We need the lid over the dust bin of a round cleaning robot. Heights are from the floor, y runs rearward from the body's centre, in mm. The lid lies flush at height 81.5 inside a tail rim of radius 159 and rests on a deck at 77. Ahead of it a fixed panel ends at y -70. Two hinges turn about a pin line at y -80, height 76. Their feet offer faces at height 74 with four holes each, for 2.2 mm thread-forming screws: x ±95 and ±105, y -59 and -46. The lid opens 95.6° and must not touch the panel on the way. The bin's latch below reaches height 78.1. At the rear the rim has a finger scoop, 81 wide at its top and down to height 75, which also cuts into the deck as far in as radius 154. Users open it daily and rest a hand on it. 1,000,000 a year.

The space between deck and flush top is 4.5 mm, and the bin's latch uses the first 1.1 mm. A 3 mm plate has its underside at 78.5, which clears the latch by 0.4 mm. A 2 mm lip along the curved edge carries it down to the deck.

PC-ABS, injection moulded, suits a visible part that is handled daily. The radius of 158 leaves 1 mm to the rim, and the front edge stands 0.8 mm behind the panel. That edge swings upward and forward as the lid opens, so it is cut back at 45° underneath.

Eight bosses, 4.4 mm across, reach down to the hinge feet. Their pilot holes stop 1.7 mm below the visible face. A gap 60 mm wide in the rear lip lets a fingertip in from the scoop. A frame of ribs 1.2 mm high runs round the bin's opening and stays 0.3 mm above the deck. Under a hand the ribs come down on the deck and the plate bends further. With 20 N in the middle of the frame, 134 by 223 mm, and a modulus of 2300 MPa, that is about 0.17 × 20 × 134² / (2300 × 3³) = 1 mm. So the 0.4 mm over the latch holds only for the unloaded lid. A resting hand lays the plate on the latch, which is pressed down onto the bin and stays shut.

The part in CadQuery (millimetres):

```python
"""Lid."""

import math
import cadquery as cq

SHELL = 3
WALL = 2
DRAFT = 0.6
TAPER = math.tan(math.radians(DRAFT))
SMALL = 2.2  # thread-forming screws for plastics
PILOT = {SMALL: 1.75}
BOSS = {SMALL: 4.4}
LEAD_IN = 0.3
HEIGHT = 81.5
LID_R = 158
SEAM_Y = -70
SEAM_GAP = 0.8
DECK_TOP = 77
DECK_Z = DECK_TOP - SHELL
TOP_UNDER = HEIGHT - SHELL  # underside of lid and panel
SCOOP_W = 60
HINGE_X = 100
HINGE_Y = -80
HINGE_FOOT_Z = 74
HINGE_SCREWS = [(x, y) for x in (-5, 5) for y in (21, 34)]  # from the pin
LID_SCREWS = [(HINGE_X + x, HINGE_Y + y) for x, y in HINGE_SCREWS]


def both(places):
    return [(side * x, y) for x, y in places for side in (1, -1)]


def turned_solid(*path):
    """Revolved about z through points (r, z)."""
    return cq.Workplane("XZ").polyline(path).close().revolve(360, (0, 0, 0), (0, 1, 0))


def at(places, body):
    return cq.Workplane("XY").pushPoints(places).eachpoint(lambda loc: body.val().moved(loc))


under, front = TOP_UNDER, SEAM_Y + SEAM_GAP

# Part of the round top plate, with its rounded edge and the lip that stands on the deck.
lid = (
    turned_solid(
        (0, HEIGHT),
        (LID_R - 0.1, HEIGHT),
        (LID_R, DECK_TOP),
        (LID_R - WALL, DECK_TOP),
        (LID_R - WALL - 0.1, under),
        (0, under),
    )
    .faces(">Z")
    .edges()
    .fillet(1.2)
)
seam = (
    cq.Workplane("YZ")
    .polyline([(front, HEIGHT), (front - (HEIGHT - DECK_Z) * TAPER, DECK_Z), (-200, DECK_Z), (-200, HEIGHT)])
    .close()
    .extrude(200, both=True)
)
lid = lid.cut(seam)

# swings past the panel
swing = (
    cq.Workplane("YZ")
    .polyline([(front - 1, HEIGHT + 0.2), (front + 5.2, HEIGHT - 6), (front - 1, HEIGHT - 6)])
    .close()
    .extrude(LID_R, both=True)
)
lid = lid.cut(swing)

# a fingertip gets under it here
scoop = (
    cq.Workplane("XY", origin=(0, LID_R - 10, DECK_TOP))
    .box(SCOOP_W, 11, under - DECK_TOP, centered=(True, False, False))
)
lid = lid.cut(scoop)

# Bosses for thread-forming screws: pilot holes with a lead-in, from the tip.
boss_r = BOSS[SMALL] / 2
boss = turned_solid(
    (0, HINGE_FOOT_Z),
    (boss_r, HINGE_FOOT_Z),
    (boss_r + (under - HINGE_FOOT_Z) * TAPER, under),
    (0, under),
)
depth = 5.8
pilot_r = (PILOT[SMALL] - depth * TAPER) / 2
pilot = turned_solid(
    (0, HINGE_FOOT_Z),
    (pilot_r + LEAD_IN, HINGE_FOOT_Z),
    (pilot_r + (depth - LEAD_IN) * TAPER, HINGE_FOOT_Z + LEAD_IN),
    (pilot_r, HINGE_FOOT_Z + depth),
    (0, HINGE_FOOT_Z + depth),
)
lid = lid.union(at(both(LID_SCREWS), boss)).cut(at(both(LID_SCREWS), pilot))

ribs = cq.Workplane("XY", origin=(0, 0, under))
lid = lid.union(ribs.pushPoints(both([(112, 41)])).rect(1.2, 135.2).extrude(-1.2))
lid = lid.union(ribs.pushPoints([(0, y) for y in (-26, 108)]).rect(222.8, 1.2).extrude(-1.2))

result = lid
```
